Please design the housing and heat sink of a potted 120 W converter; 30,000 a year. It sheds 4.3 W into still air at 40 °C, with a rise of 30 K at most, in salt spray.

Datum: centre of the panel face, z away from the panel.
- Panel: two M4 socket screws at (0, ±33), heads 7 mm, driven from the front.
- Board: 64 x 48 x 1.6 mm, back at z = 20, parts towards the panel. Four M3 x 6 screws at (±26.55, ±19) enter 4.4 mm.
- Thermal pad: 14 x 18 mm at (6.5, -6), filling z = 20 to 21.2.
- Grommet at the -x end: opening from the panel face, 29 mm wide, sides leaning in 3°, 14.5 mm high, corners 1.5 mm. It grips a 2.5 mm wall that leans in 1.25°.
- Resin is poured in from the panel side, with the housing upside down.

Stay within 85 x 85 x 36 mm.

The housing must spread heat, hold resin and take a board from one side, so I make it an open tub, die-cast in A380 in one pull and powder coated against salt. The open notch needs no slide.

Thirteen fins at 5.9 mm pitch, 6.7 mm above the roof, bring the surface to about 0.025 m². At 7 W/m²K, 4.3 W gives 25 K. The middle three stop on the roof, so that a key reaches the bolts. The body is 58 mm wide, inside the 59 mm between the screw heads.

The tub leaves 2 mm round the board. Its bosses end at z = 20 and the seat at 21.2; both are milled, and the holes tapped, from the open side. Roof and boss together are only 5 mm thick, too little for a blind M3 thread. Round pads bridging two fins stand above them, so an 8 mm hole still has 4 mm of metal over it. Six such pads take the ejector pins, and stand 0.3 mm above the fins to carry the housing during the pour.

The model, in CadQuery:

```python
"""Case."""

from math import radians, tan
import cadquery as cq

SIDE, HEIGHT = 74, 32
FLANGE_T, FLANGE_R = 3, 3.5
BODY_W, ROOF_Z, SHOULDER_R = 58, 25, 1.5
FIN_Z, FIN_PITCH, FIN_TIP, FIN_R = 31.7, 5.9, 1.8, 4
SHORT_FINS, LONG_FINS = (-1, 0, 1), (-5, -4, -3, -2, 2, 3, 4, 5)  # in pitches from the middle
SHORT_FIN_W, END_WALL_W = 56.5, 65.5
FIN_DRAFT, WALL_DRAFT, END_FLARE, FIN_FLARE = 1, 1.25, 2.5, 10
FOOT_R, ROOT_R, EDGE_R = 1, 0.8, 0.8
EJECTOR_D, EJECTOR_DRAFT = 5.2, 2
OUTER_EJECTOR_X, OUTER_EJECTOR_Y, INNER_EJECTOR_X = 4.5 * FIN_PITCH, 19, 2.5 * FIN_PITCH  # each pad bridges two fins
BOLT_D, BOLT_SPAN = 5, 66  # for two M4 screws, ISO 4762
LEDGE_W, LEDGE_R = 18, 0.3  # behind each hole the wall's foot is tight, so that the 7 mm head lies flat
WALL, TUB_R, TUB_DRAFT = 2.5, 3, 1.5
BOSS_D, BOSS_Z, BOSS_DRAFT = 7, 20, 6
SCREW_D = 3
THREAD_PITCH = 0.5
THREAD_L = 7
DRILL_L = 8
SEAT_AT, SEAT_SIZE, SEAT_R = (6.5, -6), (14, 18), 2  # thermal seat over the MOSFETs
NOTCH_W, NOTCH_H, NOTCH_R, NOTCH_DRAFT = 29, 14.5, 1.5, 3
PAD_T, PAD_SQUEEZE = 1.5, 0.3
BOSSES = [(i * OUTER_EJECTOR_X, j * OUTER_EJECTOR_Y) for i, j in ((-1, -1), (1, -1), (1, 1), (-1, 1))]
EJECTORS = [*BOSSES, (-INNER_EJECTOR_X, 0), (INNER_EJECTOR_X, 0)]
CEILING_Z = ROOF_Z - WALL
SEAT_Z = BOSS_Z + PAD_T - PAD_SQUEEZE


def lean(height, angle):
    return height * tan(radians(angle))


def level(z):
    return lambda edge: abs(edge.Center().z - z) < 0.01


def across(edge):
    return edge.Center().y


def bar(plane, width, height, draft, length):
    """A bar of trapezoidal section that stands on z = 0, centred along its length."""
    foot, top = width / 2, width / 2 - lean(height, draft)
    return (
        cq.Workplane(plane)
        .workplane(offset=-length / 2)
        .polyline([(-foot, 0), (foot, 0), (top, height), (-top, height)])
        .close()
        .extrude(length)
    )


def fin(width, flare, outer_draft=FIN_DRAFT, rounded=None):
    """A tapered fin about x = 0. rounded: selects the faces whose rims are rounded."""
    half = FIN_TIP / 2
    taper = (
        cq.Workplane("XZ")
        .workplane(offset=-SIDE)
        .polyline([(-half - lean(FIN_Z, FIN_DRAFT), 0), (half + lean(FIN_Z, outer_draft), 0),
                   (half, FIN_Z), (-half, FIN_Z)])
        .close()
        .extrude(2 * SIDE)
    )
    plate = (
        bar("YZ", width, FIN_Z, flare, 2 * FIN_PITCH)
        .edges("|X and >Z")
        .fillet(FIN_R)
        .intersect(taper)
    )
    if rounded:
        plate = plate.faces(rounded).edges().filter(lambda e: e.Center().z > 1).fillet(EDGE_R)
    return plate


def finned_block():
    """The outside of the case."""
    end_x = SIDE / 2 - lean(FIN_Z, WALL_DRAFT)
    end_wall = fin(END_WALL_W, END_FLARE, WALL_DRAFT, rounded="<X").translate((end_x - FIN_TIP / 2, 0, 0))
    long_fin, short_fin = fin(SIDE, FIN_FLARE), fin(SHORT_FIN_W, WALL_DRAFT, rounded="<X or >X")

    # Flange and body
    block = (
        bar("YZ", SIDE, FLANGE_T, FIN_FLARE, 2 * SIDE)
        .union(bar("YZ", BODY_W, ROOF_Z, FIN_DRAFT, 2 * SIDE))
        .intersect(bar("XZ", SIDE, FIN_Z, WALL_DRAFT, 2 * SIDE))
    )
    block = block.edges().filter(level(FLANGE_T / 2)).fillet(FLANGE_R)
    block = block.edges("|X").filter(level(ROOF_Z)).fillet(SHOULDER_R)
    block = block.edges("|X").filter(level(FLANGE_T)).sort(across)[1:3].fillet(FOOT_R)

    # Thirteen fins, the end walls among them
    fins = cq.Workplane().add(end_wall).add(end_wall.rotate((0, 0, 0), (0, 0, 1), 180))
    for i in LONG_FINS:
        fins.add(long_fin.translate((i * FIN_PITCH, 0, 0)))
    for i in SHORT_FINS:
        fins.add(short_fin.translate((i * FIN_PITCH, 0, 0)))
    block = block.union(fins)

    # Each blend runs on down the sides and along the flange
    block = block.edges("|Y").filter(level(ROOF_Z)).fillet(ROOT_R)
    sharp = [end_x] + [i * FIN_PITCH + side * FIN_TIP / 2 for i in LONG_FINS for side in (-1, 1)]
    block = (
        block.edges("|Y")
        .filter(level(FIN_Z))
        .filter(lambda e: any(abs(abs(e.Center().x) - x) < 0.01 for x in sharp))
        .fillet(EDGE_R)
    )

    # Flat ledges for the two screw heads
    ledges = (
        cq.Workplane(origin=(0, 0, FLANGE_T))
        .box(LEDGE_W, BOLT_SPAN, 2 * FOOT_R, centered=(True, True, False))
        .cut(bar("YZ", BODY_W, ROOF_Z, FIN_DRAFT, SIDE))
    )
    ledges = ledges.edges("|X").filter(level(FLANGE_T)).sort(across)[1:3].fillet(LEDGE_R)
    block = block.cut(ledges)

    # Six ejector pads
    rise = HEIGHT - CEILING_Z
    pad = cq.Solid.makeCone(EJECTOR_D / 2 + lean(rise, EJECTOR_DRAFT), EJECTOR_D / 2, rise)
    pad = pad.rotate(cq.Vector(0, 0, 0), cq.Vector(0, 0, 1), 90)
    pads = (
        cq.Workplane(origin=(0, 0, CEILING_Z))
        .pushPoints(EJECTORS)
        .eachpoint(lambda loc: pad.moved(loc), True)
    )
    return block.union(pads)


def tub():
    """The room inside the case, round the bosses and the seat."""
    floor = cq.Sketch().rect(SIDE - 2 * WALL, BODY_W - 2 * WALL).vertices().fillet(TUB_R)
    seat_outline = cq.Sketch().rect(*SEAT_SIZE).vertices().fillet(SEAT_R)
    bosses = (
        cq.Workplane(origin=(0, 0, BOSS_Z))
        .pushPoints(BOSSES)
        .circle(BOSS_D / 2)
        .extrude(2 * WALL, taper=-BOSS_DRAFT)
    )
    seat = (
        cq.Workplane(origin=(*SEAT_AT, SEAT_Z))
        .placeSketch(seat_outline)
        .extrude(2 * WALL, taper=-BOSS_DRAFT)
    )
    room = cq.Workplane().placeSketch(floor).extrude(CEILING_Z, taper=TUB_DRAFT).cut(bosses).cut(seat)
    return room.edges().filter(level(CEILING_Z)).fillet(ROOT_R)


def notch():
    """The notch in the end wall, which the grommet's neck fills."""
    return (
        bar("YZ", NOTCH_W, NOTCH_H, NOTCH_DRAFT, 4 * WALL)
        .edges("|X and >Z")
        .fillet(NOTCH_R)
        .translate((-SIDE / 2, 0, 0))
    )


case = finned_block().cut(tub()).cut(notch())

# Mounting holes, clear for M4
case = case.cut(cq.Workplane().rarray(1, BOLT_SPAN, 1, 2).circle(BOLT_D / 2).extrude(2 * FLANGE_T))

# Tapped holes for the board
core_r = (SCREW_D - THREAD_PITCH) / 2
taps = cq.Workplane(origin=(0, 0, BOSS_Z)).pushPoints(BOSSES)
case = case.cut(taps.circle(SCREW_D / 2).extrude(THREAD_L))
case = case.cut(taps.circle(core_r).extrude(DRILL_L))

result = case
```
